Each of 4,000 oil pumps a year needs a permanent marking plate. It lies on a flat, round cast-iron boss 24.8 mm across and is held by two drive rivets, 1.6 mm in the shank and 3 mm in the head, in holes 19 mm apart on the boss's centre line. It carries no load, but sees oil mist and wiping, and must not overhang the boss.

A flat disc is the cheapest shape to pierce and blank in one stroke, and it needs no lining up with the boss's edge. At 24 mm across it stays 0.4 mm inside the boss all round.

Sheet aluminium 0.5 mm thick lies flat under the rivet heads and doesn't rust in a wet machine; paint gives it its colour. The two holes are 1.8 mm, 0.2 mm over the shanks, to take up error in the drilled spacing. They leave 1.6 mm to the rim, over three thicknesses, so the edge doesn't bulge when it is pierced, and the rivet heads stay wholly on the plate.

The model, in CadQuery:

```python
"""Nameplate."""

import cadquery as cq

PLATE_D, PLATE_T, PLATE_HOLE = 24, 0.5, 1.8
RIVET_X = 9.5

plate = (
    cq.Workplane("XY")
    .circle(PLATE_D / 2)
    .pushPoints([(-RIVET_X, 0), (RIVET_X, 0)])
    .circle(PLATE_HOLE / 2)
    .extrude(PLATE_T)
)

result = plate
```
